One of the two side plates of a manipulator's welded upper arm is wanted, 12 a year, for use bare in sea water. Put the datum at the shoulder pin, with x toward the elbow and z toward the arm's back. Pins of 25 mm pass through (0, 0) and (429, −41); at the second a cylinder pushes with 40.6 kN, shared by both plates. At (851, 0) a rotary actuator's shaft, 90 mm across, is held by two 10 mm pins at 154 and 334 degrees and four M10 screws, 45 degrees to either side of each pin, all on a 66 mm circle. Its torque peaks at 1,600 N m. Three 6 mm webs are welded to the inner face, along lines from (110, 44) to (340, 53), (345, 54) to (690, 120) and (110, −6) to (685, 16). Slewing twists the arm with up to 1,600 N m.

The plate has to weld well, stay bare in the sea and hold pins in a thin section. Titanium grade 5 does all of it at 10 mm. Half the cylinder's push bears on its pin hole with 20,300/(25 × 10) = 81 N/mm².

The outline is laser-cut, a belt round what it must hold: radius 52 at the shoulder, 60 below the cylinder's pin and 62 at the elbow. There 23 mm of metal stay outside the screw holes. Toward the elbow the back rises, to give the upper web a line to be welded along.

Welding pulls the plates out of true. So the 25 mm holes, and the 10 mm holes for the actuator's pins, are reamed in line through both plates only when the arm is welded.

Six shallow pockets, 1.5 deep, are milled into the outer face. The inner face stays flat for the webs and the actuator. Two 8 mm holes lie beside the pins. In the other plate they take the screws of the pins' keepers; in this one they stay empty.

The model, in CadQuery:

```python
"""Titan cheek inner, drawn flat: y here is the brief's z. The inner face lies at z = 0 and the outer face at z = -10."""

import math
import cadquery as cq

PIN = 25
FLAG_ARM = 32
ELBOW_VANE = {"pcd": 66, "turn": 154}
TITAN_RAM = (429, -41)
TITAN_UPPER = 851
TITAN_CHEEK = 10
TITAN_BACK, TITAN_BELLY = ((342, 65), (719, 137)), ((420, -78), (694, 6))
CLEAR = {3: 3.4, 4: 4.5, 5: 5.5, 6: 6.6, 8: 9, 10: 11, 12: 13.5, 16: 17.5}


def outline(*corners):
    """A closed profile through corners (x, y, r), each rounded."""
    points, runs = [cq.Vector(x, y) for x, y, r in corners], []
    for k, ((_, _, r), here) in enumerate(zip(corners, points)):
        back, on = (points[k - 1] - here).normalized(), (points[(k + 1) % len(points)] - here).normalized()
        half = back.getAngle(on) / 2
        reach = r / math.tan(half)
        runs.append([here + back * reach, here + (back + on).normalized() * (r / math.sin(half) - r), here + on * reach])
    return closed(runs)


def lobes(*circles):
    """The profile of a belt that runs anticlockwise round circles (x, y, r); a negative r is a hollow."""
    normals = [math.atan2(b[1] - a[1], b[0] - a[0]) - math.acos((a[2] - b[2]) / math.dist(a[:2], b[:2])) for a, b in zip(circles, circles[1:] + circles[:1])]
    runs = []
    for k, (x, y, r) in enumerate(circles):
        sweep = (normals[k] - normals[k - 1]) % math.copysign(math.tau, r)
        runs.append([cq.Vector(x + r * math.cos(normals[k - 1] + sweep * t), y + r * math.sin(normals[k - 1] + sweep * t)) for t in (0, 0.5, 1)])
    return closed(runs)


def closed(runs):
    """Three-point arcs, joined by straight lines."""
    start, middle, end = runs[0]
    path = cq.Workplane("XY").moveTo(start.x, start.y).threePointArc(middle, end)
    for start, middle, end in runs[1:]:
        path = path.lineTo(start.x, start.y).threePointArc(middle, end)
    return path.close()


def ring_of(count, pcd, first=0):
    return [(pcd / 2 * math.cos(math.radians(first + 360 * k / count)), pcd / 2 * math.sin(math.radians(first + 360 * k / count))) for k in range(count)]


def shifted(spots, by):
    return [(x + by[0], y + by[1]) for x, y in spots]


def flag_screws(*pins):
    """Where the keeper screws of pins (x, y, direction) stand."""
    return [(x + FLAG_ARM * math.cos(math.radians(turn)), y + FLAG_ARM * math.sin(math.radians(turn))) for x, y, turn in pins]


def vane_screws(vane):
    return ring_of(4, vane["pcd"], 45 + vane["turn"])


def vane_dowels(vane):
    return ring_of(2, vane["pcd"], vane["turn"])


TITAN_PINS = [(0, 0, 0), (*TITAN_RAM, 150)]

cheek = lobes(
    (0, 0, 52),
    (TITAN_BELLY[0][0], TITAN_BELLY[0][1] + 60, 60),
    (TITAN_BELLY[1][0], TITAN_BELLY[1][1] - 22, -20),
    (TITAN_UPPER, 0, 62),
    (TITAN_BACK[1][0], TITAN_BACK[1][1] - 22, 20),
    (TITAN_BACK[0][0] - 20, TITAN_BACK[0][1] + 200, -200),
).extrude(-TITAN_CHEEK)

for pocket in [
    outline((150, -42, 4.5), (388, -56, 8), (386, -18, 8), (368, -2, 8), (150, -30, 4.5)),
    outline((90, -30, 8), (358, 5, 5), (324, 48, 8), (90, 40, 8)),
    outline((334, 49, 5), (368, 8, 8), (452, 20, 8), (478, 72, 5)),
    outline((378, 1, 4.5), (394, -14, 6), (464, -20, 4.5), (448, 11, 8)),
    outline((475, -38, 12), (570, -10, 12), (600, 92, 12), (490, 72, 12), (463, 14, 12)),
    outline((590, -4, 12), (665, 20, 12), (690, 108, 12), (620, 96, 12)),
]:
    cheek = cheek.cut(pocket.extrude(1.5).translate((0, 0, -TITAN_CHEEK)))

result = (
    cheek
    .pushPoints([p[:2] for p in TITAN_PINS]).hole(PIN)
    .pushPoints(flag_screws(*TITAN_PINS)).hole(8)
    .pushPoints(shifted(vane_screws(ELBOW_VANE), (TITAN_UPPER, 0))).hole(CLEAR[10])
    .pushPoints(shifted(vane_dowels(ELBOW_VANE), (TITAN_UPPER, 0))).hole(10)
)
```
